This is the rear wall of a cooking machine's cabinet, 150 a year. Positions are (across from the centre line, height above floor) in mm.

- It covers the frame: 921.5 to each side, heights 100 to 933.5. Frame tubes behind it fill 180 to 220 and 880 to 920 across, below 180 and above 893.
- Doors 600 wide and 700 high, with seals, close on it at (±530, 530). Units 500 wide and 560 high, standing at height 185, pass through.
- A louvre panel, 220 x 300, sits at (0, 620) on four M5 screws, 196 x 276 apart.
- Two frame ribs, 8 thick and 120 high, pass through at (±35, 285). The welded frame scatters by 2 mm. A pad later covers up to (±220, 360).
- M25 cable glands: (±145, 820). Hose grommets for 30 mm holes: (±70, 410).
- Washed daily.

Everything here is an opening in one plane, so the wall is a single flat 1.5 mm sheet in 304, 1,843 x 833.5 mm, cut by laser in one program. The frame behind carries the heavy loads, so thin sheet will do.

The door openings are 570 x 670 mm. They pass the units, and leave a 15 mm lap all round under each door for its seal. Their sills lie at 195 mm, so a unit is lifted 10 mm on its way in. Both fall between the frame tubes.

The rib slots are 12 x 124 mm, 2 mm larger all round than the ribs, so the sheet still goes on when the frame has pulled in welding. The pad hides them.

Behind the louvres the window is 172 x 252 mm, which keeps a rim for the screws. Large openings have 6 mm corner radii. The round holes are cut to their fittings: 25.4 mm for the glands and 30 mm for the grommets.

The edges of the door openings and the sheet's lower edge are ground 0.3 mm at 45 degrees on both faces after cutting. Left square by the laser, with no break at all, they can cut the hands that service and wash the machine. The two breaks leave 0.9 mm of the sheet's thickness between them, and take only 0.3 mm of the 15 mm lap under the doors.

The model, in CadQuery:

```python
"""Cabinet back. x runs across the machine, y is the height above the floor."""

import cadquery as cq

TUBE = 80
FRAME_Z = 100  # clearance under the frame
RAIL_Y = 880
HALF_W = RAIL_Y + TUBE / 2
CAB_TOP = 935
SKIN = 1.5
THIN_BREAK = 0.3  # ground at 45 degrees on the cut edges that a hand meets
CAB_Y = HALF_W + SKIN
BAY_Y = 530
RIB_ROOM = 2  # all round their tabs, for the scatter of the welded frame; the pad covers the slots
DOOR_W = 600
DOOR_H = 700
DOOR_Z = 530
DOOR_LAP = 15
LOUVRE_W, LOUVRE_H, LOUVRE_RIM, LOUVRE_HOLE = 220, 300, 12, 5.5  # louvred panels in the backs and doors
CAB_LOUVRE_Z = 620
GLAND_Y = 145
CAB_GLAND_Z = 820
HOSE_Y, HOSE_Z, HOSE_HOLE = 70, 410, 30
LUG_T = 8
EYE_GAP = 62
LIFT_BASE_Z = 285
LIFT_LUG_H = 120


def grid(w, h):
    return [(i * w / 2, j * h / 2) for j in (-1, 1) for i in (-1, 1)]


LUG_Y = (EYE_GAP + LUG_T) / 2


def louvre_screws():
    return grid(LOUVRE_W - 2 * LOUVRE_RIM, LOUVRE_H - 2 * LOUVRE_RIM)


def louvre_window():
    """The opening behind a louvre panel, and the holes of its screws."""
    return (
        cq.Workplane("XY")
        .rect(LOUVRE_W - 4 * LOUVRE_RIM, LOUVRE_H - 4 * LOUVRE_RIM)
        .extrude(SKIN)
        .edges("|Z")
        .fillet(6)
        .pushPoints(louvre_screws())
        .circle(LOUVRE_HOLE / 2)
        .extrude(SKIN)
    )


doors = (
    cq.Workplane("XY")
    .pushPoints([(-BAY_Y, DOOR_Z), (BAY_Y, DOOR_Z)])
    .rect(DOOR_W - 2 * DOOR_LAP, DOOR_H - 2 * DOOR_LAP)
    .extrude(SKIN)
    .edges("|Z")
    .fillet(6)
)

back = (
    cq.Workplane("XY")
    .box(2 * CAB_Y, CAB_TOP - SKIN - FRAME_Z, SKIN, centered=(True, False, False))
    .translate((0, FRAME_Z, 0))
    .cut(doors)
)

# hands meet the door openings and the lower edge
back = (
    back.faces("|Z")
    .edges()
    .filter(lambda e: abs(abs(e.Center().x) - BAY_Y) < DOOR_W / 2 or e.Center().y < FRAME_Z + 1)
    .chamfer(THIN_BREAK)
)

back = (
    back.cut(louvre_window().translate((0, CAB_LOUVRE_Z, 0)))
    .pushPoints([(-LUG_Y, LIFT_BASE_Z), (LUG_Y, LIFT_BASE_Z)])
    .rect(LUG_T + 2 * RIB_ROOM, LIFT_LUG_H + 2 * RIB_ROOM)
    .cutBlind(SKIN)
    .pushPoints([(-GLAND_Y, CAB_GLAND_Z), (GLAND_Y, CAB_GLAND_Z)])
    .circle(25.4 / 2)
    .cutBlind(SKIN)
    .pushPoints([(-HOSE_Y, HOSE_Z), (HOSE_Y, HOSE_Z)])
    .circle(HOSE_HOLE / 2)
    .cutBlind(SKIN)
)

result = back
```
